Under the cap of a robot joint, supply wires leave a hollow axis above a turning encoder ring. A guard must hold them central and off the ring.

Origin: the joint axis. Dimensions in mm.

- It stands on three M3 standoffs at radius 30.5, at 60°, 180° and 300°.
- The wires pass through a bought rubber grommet on the axis, whose groove suits a 7 mm hole in 1.5 mm sheet.
- A Ø10 solenoid at radius 22, 120°, rises 2.4 above the guard's underside.
- An encoder plug at x −14.2, y −11.8 needs an opening of 10.5 × 6.5 there, long side along x.
- Other plugs, centred 21 or more from the axis, must be reached from above between the standoffs.
- Load: light tugs and twist from the wires, which the middle should yield to slightly.
- Dry, inside a sealed housing. 3,000 a year.

A full disc would bury the outer plugs. I use a Ø35 disc on three arms, each 6.4 mm wide, that run out to the standoffs and leave the plugs open between them.

The grommet fixes the sheet at 1.5 mm and the centre hole at 7 mm. A shallow round notch gives the solenoid 0.75 mm of room, and a slot open to the edge clears the encoder plug.

Two rows of curved slots, 1.6 mm wide, run part of the way round the hole. They make the middle softer than a plain disc, so it gives a little when the wires pull.

Every feature lies in one flat outline, so the part is laser cut from 5052-H32 aluminium. The load is light and the place is dry, so it needs no coating.

CAD program (OpenSCAD, mm):

```openscad
// Medium guard plate.

$fn = 96;

SOLENOID_ANGLE = 120;
SOLENOID_D = 10;
SOLENOID_ROOM = SOLENOID_D + 1.5;
POST_ANGLES = [60, 180, 300];
GUARD_T = 1.5;
GUARD_ARM = 6.4;
GUARD_BORE = 7;
GUARD_SLOT = 1.6;
READER_SOCKET = [-14.2, -11.8];
READER_WINDOW = [10.5, 6.5];

r = 37.5;  // housing
pin_r = 22;  // brake pin
guard_r = 17.5;

// radii
post_r = r - 7;

slot_rows = [  // outer radius, then start and sweep of each slot
    [8, [[-115, 65], [-25, 50], [50, 65]]],
    [12, [[-108, 98], [10, 98]]]
];
eps = 0.01;

function arc(radius, start, sweep) =
    let (n = ceil(sweep * $fn / 360))
    [for (i = [0 : n]) radius * [cos(start + sweep * i / n), sin(start + sweep * i / n)]];

module at_angles(radius, angles) {
    for (angle = angles)
        rotate(angle) translate([radius, 0]) children();
}

module rounded_rectangle(size, radius) {
    offset(r = radius) offset(delta = -radius) square(size);
}

module slot_arc(radius, start, sweep, width) {
    inner = arc(radius - width / 2, start, sweep);
    polygon(concat(
        arc(radius + width / 2, start, sweep),
        [for (i = [len(inner) - 1 : -1 : 0]) inner[i]]
    ));
    at_angles(radius, [start, start + sweep]) circle(d = width);
}

module arm() {
    hull() {
        circle(d = GUARD_ARM);
        translate([post_r, 0]) circle(d = GUARD_ARM);
    }
}

module outline() {
    difference() {
        circle(guard_r);
        translate([READER_SOCKET[0] + READER_WINDOW[0] / 2 - r, READER_SOCKET[1] - READER_WINDOW[1] / 2])
            rounded_rectangle([r, READER_WINDOW[1]], 1);
    }
    at_angles(0, POST_ANGLES) arm();
}

module openings() {
    circle(d = GUARD_BORE);
    at_angles(pin_r, [SOLENOID_ANGLE]) circle(d = SOLENOID_ROOM);
    for (row = slot_rows, slot = row[1])
        slot_arc(row[0] - GUARD_SLOT / 2, slot[0], slot[1], GUARD_SLOT);
    at_angles(post_r, POST_ANGLES) circle(1.6);
}

difference() {
    linear_extrude(GUARD_T) outline();
    translate([0, 0, -eps]) linear_extrude(GUARD_T + 2 * eps) openings();
}
```
